- This panel holds every outside connection at the lower rear of a floor-standing mass spectrometer. We need 150 a year.
- Datum: cabinet centreline (x) and floor (z), in mm.
- Frame: 30 mm steel tube, posts centred at x ±328.5, bottom rail at z 90. A removable cover starts at z 272.
- Mains inlet: body 47 × 27 at (220, 200), M3 screws 20 above and below.
- Earth: pressed M4 stud at (150, 200).
- Vacuum manifold at (60, 200): its 40 mm flange passes through from inside. Three M4 screws lie on a 52 mm circle, one at the top. The evacuated hose pulls outwards with 53 N.
- Gas unions: M10 at (−60, 230) and (−100, 230).
- Pump control socket: M12 at (−10, 140).
- Digitiser sockets: reached through x −210 to −150, z 120 to 150.

The hose's pull sets the thickness. Treated as a strip 190 mm high, built in at posts 627 mm apart, a 3 mm sheet gives about 0.8 mm under 53 N. At 2 mm it would give 2.6 mm, which is loose for a vacuum connection. Three millimetres also holds six turns of M3 thread, so the mains inlet needs no nuts.

The panel is flat DC01 steel, laser-cut, 676 × 190 mm, welded to the posts and painted. It ends at z 270, 2 mm below the removable cover.

- The manifold's hole is 42 mm, so the 40 mm flange passes with 1 mm all round while the body behind it bears on the sheet.
- The inlet's opening is 48 × 28 mm, 0.5 mm clear on each side.
- The earth stud sits 70 mm from the inlet, which keeps the protective lead short.
- The digitiser gets one 60 × 30 mm window for all its sockets.
- The holes for the gas unions and the pump control socket are 10.5 and 12.5 mm, which leaves 0.5 mm over their threads for paint and play. At 10 and 12 mm, the full size of the threads, they would not let them through once painted.

The model, in CadQuery:

```python
"""Service panel."""

from math import cos, radians, sin
import cadquery as cq


def circle(radius, count, start=0):
    return [(radius * cos(radians(start + 360 * k / count)), radius * sin(radians(start + 360 * k / count))) for k in range(count)]


REAR = 930
PLATE = 2
FOOT = 75
FLOOR = 105
SERVICE_TOP = 270
COMPUTER_AT = (-180, 810, FLOOR + PLATE)
INLET, EARTH, FORELINE, GAS_INLETS = (220, 200), (150, 200), (60, 200), [(-60, 230), (-100, 230)]
FORELINE_SCREWS = circle(26, 3, 90)
BACKING_SOCKET = (-10, 140)

computer_opening = cq.Sketch().rect(60, 30).vertices().fillet(4)

result = (
    cq.Workplane("XZ", origin=(0, REAR, 0))
    .moveTo(0, (FOOT + 5 + SERVICE_TOP) / 2)
    .rect(676, SERVICE_TOP - FOOT - 5)
    .extrude(-3)
    .pushPoints([INLET])
    .rect(48, 28)
    .cutBlind(-3)
    .pushPoints([(COMPUTER_AT[0], 135)])
    .placeSketch(computer_opening)
    .cutBlind(-3)
    .pushPoints([FORELINE])
    .hole(42)
    .pushPoints([(FORELINE[0] + x, FORELINE[1] + z) for x, z in FORELINE_SCREWS])
    .hole(4.5)
    .pushPoints([EARTH])
    .hole(4)
    .pushPoints([(INLET[0], INLET[1] + z) for z in (-20, 20)])
    .hole(3)
    .pushPoints(GAS_INLETS)
    .hole(10.5)
    .pushPoints([BACKING_SOCKET])
    .hole(12.5)
)
```
